A machine frame of square tube wears folded sheet covers over its four vertical corners. Each cover stands off the frame, which leaves an L-shaped gap open at its top and bottom. This part closes that gap, flush with the frame's end.

Datum: the frame's outer vertical edge, where two flat faces would meet at 90°. The tube rounds this edge with a 6 mm radius.
- The cover's inner faces lie parallel to the frame's faces, 12.48 mm outside them, and meet in a 3 mm inside radius.
- The cover's folded ends turn back toward the frame 103.5 mm from the datum along one face and 115.5 mm along the other.
- Left and right corners swap these two distances; one part should serve all.
- The covers come off for service; this part stays on the frame.
- It carries no load. Indoor use, painted with the frame.
- 320 a year.

The gap has the same width on both faces, so a flat L fills it. I cut it by laser from 4.76 mm mild steel, which welds to the frame and is coated with it.

The strip is 12.18 mm wide and leaves 0.3 mm to the cover, so the cover slides on and off past it. Its outer corner is cut off by 2.5 mm to clear the cover's inside radius. The ends of this cut stay 0.29 mm from the radius. A cut of 1.5 mm would leave only 0.05 mm, which the paint on both parts would use up. The inner corner is square, so the tube's rounded edge leaves a hole behind it, 2.5 mm across, to be filled with weld.

Both legs are 102 mm long. That suits the shorter side, with 1.5 mm to the folded end, and makes the piece symmetrical: it fits every corner, top or bottom, either way up. The price is an opening left at the end of the longer side, 13.5 mm at the frame and about 24 mm near the cover. The legs end at 45°, so that the cover's folded ends pass them when it is drawn off diagonally. This slant also widens the opening on the shorter side, from 1.5 mm at the frame to about 12 mm near the cover.

CAD program (FreeCAD, mm):

```python
"""Corner cap."""

import FreeCAD as App
import Part
from FreeCAD import Vector

HALF = 655
FRAME = 641  # outer faces of the tubes
TAB_T = 4.76
SHEET = 1.52
COVER_Y = 536
BOSS_L = HALF - SHEET - FRAME

gap, leg = BOSS_L - 0.3, FRAME - COVER_Y - 3
corners = [(0, 0), (0, -leg), (gap, gap - leg), (gap, gap - 2.5), (gap - 2.5, gap), (gap - leg, gap), (-leg, 0)]
outline = Part.makePolygon([Vector(x, y, 0) for x, y in corners + corners[:1]])
cap = Part.Face(outline).extrude(Vector(0, 0, TAB_T))

result = cap
Part.show(result)
```
